Two vibrating feeders on a packing machine stand on eight of these leaves, six under a bowl and two under a straight rail, which bend to and fro 100 times a second, by 0.25 mm each way at most, and should give about 140 N/mm each across their faces so that both feeders ring a little above that rate. Each end is held under a 12 mm wide clamp by two M5 screws 12 mm apart, the two pairs of screws are 62 mm apart, and in the bowl's seats a wall stands 15 mm to one side of the leaf's middle. The seats under the rail back one face of the leaf for 4.8 mm beyond the clamp at both ends, and so do the bowl's upper seats behind the three inner leaves. Before the screws are tightened, fitters shift the ends a little to set a magnet's gap of 0.64 mm, and 100 machines a year need 800 leaves.

The clamps leave 62 - 12 = 50 mm free. Over that length a leaf 24 mm wide and 1.52 mm thick gives 206,000 x 24 x 1.52³ / 50³ = 139 N/mm, as asked. That holds only where the seat ends with the clamp. Where it backs the leaf 4.8 mm further, the leaf bends over the seat's edge, and with 50 - 4.8 = 45.2 mm free the same sum gives up to 188 N/mm, a third too much. The designer of those seats is asked to have them milled 0.5 mm deeper over these 4.8 mm before the leaves are fitted, since the program here builds only the leaf. Sideways it is more than 100 times stiffer, so the feeder moves only across the faces. The width also keeps it 3 mm off the seat's wall.

At 0.25 mm the stress beside the clamps is 3 x 206,000 x 1.52 x 0.25 / 50² = 94 N/mm² each way. Hardened spring steel bears that without end, provided no notch starts a crack. Rounding the four corners alone would leave the long edges sharp from the laser, right where the leaf bends. So these are ground smooth along the leaf, and the whole outline is rounded by 0.2 mm on both faces, which takes less than 1% off the stiffness. The holes lie with their edges 3 mm inside the clamped part, out of the bending.

The holes are 5.5 mm, and their 0.5 mm of play is what the magnet's gap is set with. Strip that is already hardened is cut by laser: the leaves stay flat, since no heat treatment follows, and 800 a year need no punch.

CAD program (FreeCAD, mm):

```python
"""Leaf spring."""

import FreeCAD as App
import Part
from FreeCAD import Vector


def span(middle, width):
    return middle - width / 2, middle + width / 2


MEDIUM = 1.52
CLEARANCE = {3: 3.4, 4: 4.5, 5: 5.5, 6: 6.6, 8: 9}
LEAF_W = 24
LEAF_SPAN = 62
LEAF_HOLES = 12
CLAMP_W = 12
EDGE_R = 0.2  # against cracks; the long edges are first ground smooth along the leaf
LEAF_GRID = [Vector(x, y, 0) for y in span(0, LEAF_SPAN) for x in span(0, LEAF_HOLES)]


def slab(width, height, ends, radius):
    """A rectangle about the z axis, extruded between two heights."""
    box = Part.makeBox(width, height, ends[1] - ends[0], Vector(-width / 2, -height / 2, ends[0]))
    middle = (ends[0] + ends[1]) / 2
    upright = [e for e in box.Edges if abs(e.CenterOfMass.z - middle) < 1e-4]
    return box.makeFillet(radius, upright)


leaf = slab(LEAF_W, LEAF_SPAN + CLAMP_W, (0, MEDIUM), 1.5)
outline = [e for e in leaf.Edges if abs(e.CenterOfMass.z - MEDIUM / 2) > 1e-4]  # on both faces
leaf = leaf.makeFillet(EDGE_R, outline)
holes = [Part.makeCylinder(CLEARANCE[5] / 2, MEDIUM + 2, place - Vector(0, 0, 1)) for place in LEAF_GRID]
leaf = leaf.cut(holes)

result = leaf
Part.show(result)
```
